Body of a dry scroll vacuum pump: a vacuum chamber that carries scrolls and drive. Millimetres, (across, up) from the shaft; z runs back from the scroll joint.
- Fixed scroll: four M5 (±54, ±64), 4 mm dowels (0, ±71.5), 2 mm O-ring.
- Two 35 x 11 bearings and sleeve, z 53.5 to 92.5; M36 x 1.5 ring in front; 660 N forward.
- Bellows flange 103, z 90, room air inside; six M3 on radius 36 from 30°; 4 mm dowel, 35.2 at 102°.
- Motor with coupling, z 141: pilot 83, four M5 on 104.
- Ports: M20 x 1.5 on top (-32, 71), z 30; M10 x 1 each side, z 40.
- Base: four M5 (±33.5, -69.8), z 44 and 95.
- Fan's cable, underneath: two clips, M3 (0, -69.8), z 50 and 99.5.
- Rear, z 117: cowl, four M3 (±51, ±61); capacitor, M8 (22, -62); fuse holder, M3 (-23, -58); earth screw, M4 (-1, -58).
- Handle: 6 mm rod, pivot height 56.5, z 113.8; 95 N; keeper, two M4 (±14, 55) at the rear.
- Orbiting parts sweep 107 diameter, down to z 17.5; the bellows behind them sweeps 106, narrowing to 102 at its fixed end.
- 5,000 a year.

One casting holds the vacuum and keeps bearings, scroll joint and motor in line. A356 is poured by gravity into a steel die, because high-pressure casting traps more gas in the metal. Impregnation closes the remaining pores. Draft runs along the shaft, so chamber and rear well are cored from opposite ends.

At the joint, a 7.5 mm side wall holds the 2.6 mm O-ring groove with over 2 mm of land on each side. The groove's large corner radius leaves the M5 holes outside the vacuum.

The bearings sit in a nose that reaches forward from a 7 mm bulkhead into the bellows. One 34.96 mm bore takes both, so they share an axis, and it grips the 35 mm rings as the aluminium warms. The M36 thread runs 2.25 mm past its ring, which therefore tightens on the bearing and not on the thread's end. A 4.1 mm hole vents the bellows. Four posts carry the motor back, clear of the coupling.

The part in build123d (millimetres):

```python
"""Frame. X is across and Y up from the shaft; Z runs forward from the scroll joint, so the brief's z is -Z here."""

import math
from functools import cache
from build123d import *

ABOVE = Plane.ZX  # places on it are (Z, X), levels are Y
ORIGIN = [(0, 0)]
PITCH, CLEARANCE = {3: 0.5, 4: 0.7, 5: 0.8, 6: 1, 8: 1.25}, {3: 3.4, 4: 4.5, 5: 5.5}


def corners(x, y):
    return [(x, y), (-x, y), (-x, -y), (x, -y)]


def polar(radius, angle):
    return radius * math.cos(math.radians(angle)), radius * math.sin(math.radians(angle))


def circle_of(radius, count, start):
    return [polar(radius, start + 360 * k / count) for k in range(count)]


def slope(angle):
    return math.tan(math.radians(angle))


BEARING = (15, 35, 11)
BEARING_SEAT = BEARING[1] - 0.04
BEARING_W = BEARING[2]
LIP_D = 30
NUT_H = 5
LOCK_THREAD = 36
LOCK_PITCH = 1.5
LOCK_H = 5.5
LOCK_TAP = LOCK_H + 1.5 * LOCK_PITCH  # the thread runs out past the ring, which so tightens on the bearing
WEIGHT_L = 16
TRIM_T = 4.5
SPACER_L = 17
SHIM_T = 0.5
COUPLING_L = 35
COLLAR_Z = -37
WEIGHT_Z = COLLAR_Z - WEIGHT_L
MAIN_FRONT = WEIGHT_Z - SHIM_T
SPACER_Z = MAIN_FRONT - BEARING_W - SPACER_L
MAIN_Z = SPACER_Z - BEARING_W
NOSE_Z = MAIN_FRONT + LOCK_H
THREAD_Z = MAIN_Z - NUT_H - 1
TRIM_Z = THREAD_Z - TRIM_T
FLANGE_D = 103
FLOOR_Z = -90
SCREW_R = 36
CARRIER_PIN = polar(35.2, 102)
CARRIER_SCREWS = circle_of(SCREW_R, 6, 30)
VENT_AT = 27.5, 0  # keeps the inside of the bellows at room pressure
GLAND_W = 2.6
GLAND_DEEP = 1.5
FRAME_W, FRAME_H, FRAME_R, FRAME_Z, DRAFT, STOCK = 125, 146, 9, -117, 1, 1
BACK_X, BACK_Y, BACK_R = (size + FRAME_Z * slope(DRAFT) for size in (FRAME_W / 2, FRAME_H / 2, FRAME_R))
CHAMBER, CHAMBER_FLOOR, CHAMBER_Z, BULKHEAD_Z = (110, 126, 30), (105, 106, 50), FLOOR_Z + STOCK, FLOOR_Z - 7
MAIN_GLAND = 117, 133, 33.5
NOSE_D, NOSE_FOOT, FLOOR_D, WELL = 43, 46.5, FLANGE_D + 0.8, (106, 100, 5)
BOLTS = corners(54, 64)
DOWELS = [(0, 71.5), (0, -71.5)]
DOWEL_D = 4
DOWEL_Z = (-7, 5.5)
DOWEL_TIGHT = DOWEL_D - 0.02
DOWEL_LOOSE = DOWEL_D + 0.1
BUMP_W, BUMP_Y, BUMP_Z = 18, 76, -12
RECESS_W, RECESS_Y, RECESS_Z = 90, 64, -66.5
EAR_ROOT_Y, EAR_TIP, EAR_WAIST_Z, SEAM = 55, (-65.5, 53), -88, 0.4
INLET_AT = (-30, -32)
INLET_Y = 71
INLET_THREAD = 20
INLET_GLAND = 25.2
INLET_SPOT = 31
PLUG_Z = -40
PLUG_X = 59
PLUG_THREAD = 10
PLUG_GLAND = (14, 1.1)
PLUG_SPOT = 20
PORT_END = 50
LAND_Y = -69.8
LAND_X = (15.5, 47)
CLIP_SPOT = 33
BASE_SCREWS = [(z, x) for z in (-44, -95) for x in (-33.5, 33.5)]
MOTOR_PILOT = 83
MOTOR_SCREWS = circle_of(52, 4, 45)
MOTOR_Z, PILOT_DEEP = TRIM_Z - COUPLING_L - 3, 3
CAPACITOR_AT = (22, -62)
EARTH_AT = (-1, -58)
CLIPS = [(-50, 0), (-99.5, 0)]
FUSE_AT = (-23, -58)
WALL = 3
REAR_SCREWS = corners(51, 61)
ROD_D = 6
ROD_PLAY = 0.3
HANDLE_X = 41
HANDLE_Z = -70.5
STUB_X = 23
PIVOT_Y = 56.5
PIVOT_Z = -113.8
NOTCH, NOTCH_AT, NOTCH_Z = (12.5, 15), (39.25, 60.7), -98.5
KEEPER_SCREWS = [(-14, 55), (14, 55)]
BOLT_TAP, MOTOR_TAP, BASE_TAP, CAPACITOR_TAP = (5, 13), (5, 14.5), (5, 8.5), (8, 12)
M4_TAP = (4, 12)
M3_TAP = (3, 6)
CLIP_TAP = (3, 6.5)


def rounds(places, d, start, end, on=Plane.XY, mode=Mode.SUBTRACT):
    """Cuts (or adds) cylinders between two levels of a plane."""
    with Locations(on.offset((start + end) / 2)), Locations(*places):
        Cylinder(d / 2, abs(end - start), mode=mode)


def tapped(places, tap, mouth, way, on=Plane.XY):
    """Blind tapped holes from the level mouth, drilled two pitches deeper than their thread."""
    d, depth = tap
    rounds(places, d, mouth - way, mouth + way * depth, on)
    rounds(places, d - PITCH[d], mouth, mouth + way * (depth + 2 * PITCH[d]), on)


def turned(outline, mode=Mode.ADD):
    with BuildSketch(Plane.XZ) as half:
        Polygon(*[(d / 2, z) for d, z in outline], align=None)
    revolve(half.sketch, Axis.Z, mode=mode)


def bearing_seat(mouth, floor):
    """A seat for a pair of bearings, with the lock ring's thread at its mouth."""
    way = math.copysign(1, floor - mouth)
    for d, end in ((BEARING_SEAT, floor), (LOCK_THREAD, mouth + way * LOCK_TAP)):
        rounds(ORIGIN, d, mouth, end)


def ears(gap):
    """The rear cowl's two ears, flush with the frame's sides; with a gap, their recesses."""
    side = Plane((FRAME_W / 2 + gap, 0, 0), x_dir=(slope(DRAFT), 0, 1), z_dir=(-1, 0, slope(DRAFT)))
    root, (tip_z, tip_y) = FRAME_Z / math.cos(math.radians(DRAFT)), EAR_TIP
    with BuildPart() as pair:
        with BuildSketch(side) as ear:
            with BuildLine():
                Polyline((tip_z, tip_y), (root, EAR_ROOT_Y), (root, -EAR_ROOT_Y), (tip_z, -tip_y))
                ThreePointArc((tip_z, -tip_y), (EAR_WAIST_Z, 0), (tip_z, tip_y))
            make_face()
            fillet(ear.vertices().group_by(Axis.X)[-1], 3)
            if gap:
                offset(amount=gap)
        extrude(amount=WALL + 1.5 * gap, dir=(-1, 0, 0))
        mirror(about=Plane.YZ)
    return pair.part


def bumps(start, end, run_out):
    """The two pads that carry the dowels; they start at the parting and run out at the other end."""
    way = math.copysign(1, end - start)
    with BuildPart() as pads:
        for z, grow in ((start, 0), (end, -0.6), (end + way * run_out, -4.5)):
            with BuildSketch(Plane.XY.offset(z)):
                x, y = BUMP_W / 2 + grow / 4, BUMP_Y + grow
                Polygon((-x - 1.8 * (y - 68), 68), (x + 1.8 * (y - 68), 68), (x, y), (-x, y), align=None)
        loft(ruled=True)
        mirror(about=Plane.XZ)
    return pads.part


@cache
def frame_casting():
    with BuildPart() as well:  # the room for coupling and trim weight
        with BuildSketch(Plane.XY.offset(FRAME_Z)):
            RectangleRounded(*WELL)
        extrude(amount=BULKHEAD_Z - FRAME_Z, taper=2)
        fillet(well.edges().group_by(Axis.Z)[-1], 2)
    with BuildPart() as chamber:
        for z, size in ((STOCK, CHAMBER), (CHAMBER_Z, CHAMBER_FLOOR)):
            with BuildSketch(Plane.XY.offset(z)):
                RectangleRounded(*size)
        loft(ruled=True)
        fillet(chamber.edges().group_by(Axis.Z)[0], 2)
    with BuildPart() as frame:
        with BuildSketch(Plane.XY.offset(FRAME_Z)):
            RectangleRounded(2 * BACK_X, 2 * BACK_Y, BACK_R)
        extrude(amount=STOCK - FRAME_Z, taper=-DRAFT)
        add(bumps(STOCK, BUMP_Z, 6))
        add([chamber.part, well.part], mode=Mode.SUBTRACT)
        # Bearing nose with its cored hole
        turned([(0, NOSE_Z + STOCK), (NOSE_D, NOSE_Z + STOCK), (NOSE_FOOT - 0.5, CHAMBER_Z), (0, CHAMBER_Z)])
        turned([(0, NOSE_Z + STOCK), (LIP_D + 1, NOSE_Z + STOCK), (LIP_D - 3, BULKHEAD_Z), (0, BULKHEAD_Z)], Mode.SUBTRACT)
        # Motor posts, tied to the walls above and below
        with BuildSketch(Plane.XY.offset(MOTOR_Z - STOCK)), PolarLocations(48.5, 4, 45):
            SlotOverall(17, 10)
        extrude(amount=BULKHEAD_Z - MOTOR_Z + STOCK, taper=-1.5)
        with BuildSketch(Plane.XY.offset(FRAME_Z)), Locations(*corners(MOTOR_SCREWS[0][0], 44)):
            Rectangle(6, 16)
        extrude(amount=BULKHEAD_Z - FRAME_Z, taper=-2)
        add(ears(SEAM), mode=Mode.SUBTRACT)
        # Handle recess, open to the rear
        floor = Plane((0, RECESS_Y, HANDLE_Z), x_dir=(0, slope(DRAFT), 1), z_dir=(0, 1, -slope(DRAFT)))
        with BuildSketch(floor) as recess:
            front, back, half = RECESS_Z - HANDLE_Z, FRAME_Z - HANDLE_Z - 1, RECESS_W / 2
            Polygon((back, -half - 0.5), (front, 0.5 - half), (front, half - 0.5), (back, half + 0.5), align=None)
            fillet(recess.vertices().group_by(Axis.X)[-1], 12)
        extrude(amount=12, mode=Mode.SUBTRACT)
    return frame.part


with BuildPart() as frame:
    add(frame_casting())
    split(bisect_by=Plane.XY, keep=Keep.BOTTOM)
    rounds(ORIGIN, 140, MOTOR_Z, MOTOR_Z - 2 * STOCK)
    # Scroll joint, bellows and bearing seats
    with BuildSketch():
        w, h, r = MAIN_GLAND
        RectangleRounded(w + GLAND_W, h + GLAND_W, r + GLAND_W / 2)
        RectangleRounded(w - GLAND_W, h - GLAND_W, r - GLAND_W / 2, mode=Mode.SUBTRACT)
    extrude(amount=-GLAND_DEEP, mode=Mode.SUBTRACT)
    tapped(BOLTS, BOLT_TAP, 0, -1)
    rounds(DOWELS, DOWEL_TIGHT, *DOWEL_Z)
    turned([(NOSE_FOOT, CHAMBER_Z + 3), (FLOOR_D, CHAMBER_Z + 3), (FLOOR_D, FLOOR_Z), (NOSE_FOOT, FLOOR_Z)], Mode.SUBTRACT)
    rounds(ORIGIN, NOSE_FOOT, NOSE_Z, NOSE_Z + STOCK)
    bearing_seat(NOSE_Z, MAIN_Z)
    rounds(ORIGIN, LIP_D, MAIN_Z, BULKHEAD_Z)
    rounds(CARRIER_SCREWS, CLEARANCE[3], FLOOR_Z, BULKHEAD_Z)
    rounds([CARRIER_PIN, VENT_AT], DOWEL_LOOSE, FLOOR_Z, BULKHEAD_Z)
    # Rear face; motor pilot 83 and four M5 on 104 for a 90 mm square flange
    rounds(ORIGIN, MOTOR_PILOT, MOTOR_Z, MOTOR_Z + PILOT_DEEP)
    tapped(MOTOR_SCREWS, MOTOR_TAP, MOTOR_Z, 1)
    tapped([*REAR_SCREWS, FUSE_AT], M3_TAP, FRAME_Z, 1)
    tapped([*KEEPER_SCREWS, EARTH_AT], M4_TAP, FRAME_Z, 1)
    tapped([CAPACITOR_AT], CAPACITOR_TAP, FRAME_Z, 1)
    # Notches for the handle's legs, slots for its stubs
    for side in (-1, 1):
        with BuildSketch(Plane.XY.offset(FRAME_Z)), Locations((side * NOTCH_AT[0], NOTCH_AT[1])):
            RectangleRounded(*NOTCH, 3)
        extrude(amount=NOTCH_Z - FRAME_Z, mode=Mode.SUBTRACT)
        with BuildSketch(Plane.XY.offset(FRAME_Z)), Locations((side * (STUB_X + HANDLE_X) / 2, PIVOT_Y)):
            SlotCenterToCenter(HANDLE_X - STUB_X, ROD_D + 2 * ROD_PLAY)
        extrude(amount=2 * (PIVOT_Z - FRAME_Z), mode=Mode.SUBTRACT)
    # Inlet port
    rounds([INLET_AT], INLET_SPOT, INLET_Y, FRAME_H / 2, ABOVE)
    rounds([INLET_AT], INLET_GLAND, INLET_Y, INLET_Y - GLAND_DEEP, ABOVE)
    rounds([INLET_AT], INLET_THREAD, INLET_Y, PORT_END, ABOVE)
    # Side ports
    for side in (-1, 1):
        rounds([(0, PLUG_Z)], PLUG_SPOT, side * PLUG_X, side * FRAME_W / 2, Plane.YZ)
        rounds([(0, PLUG_Z)], PLUG_GLAND[0], side * PLUG_X, side * (PLUG_X - PLUG_GLAND[1]), Plane.YZ)
        rounds([(0, PLUG_Z)], PLUG_THREAD, side * PLUG_X, side * PORT_END, Plane.YZ)
    # Level lands for the base and the fan's cable
    with Locations(*[(side * sum(LAND_X) / 2, LAND_Y - 2, FRAME_Z / 2) for side in (-1, 1)]):
        Box(LAND_X[1] - LAND_X[0], 4, -FRAME_Z, mode=Mode.SUBTRACT)
    tapped(BASE_SCREWS, BASE_TAP, LAND_Y, 1, ABOVE)
    rounds(CLIPS, CLIP_SPOT, LAND_Y, -FRAME_H / 2, ABOVE)
    tapped(CLIPS, CLIP_TAP, LAND_Y, 1, ABOVE)

result = frame.part
```
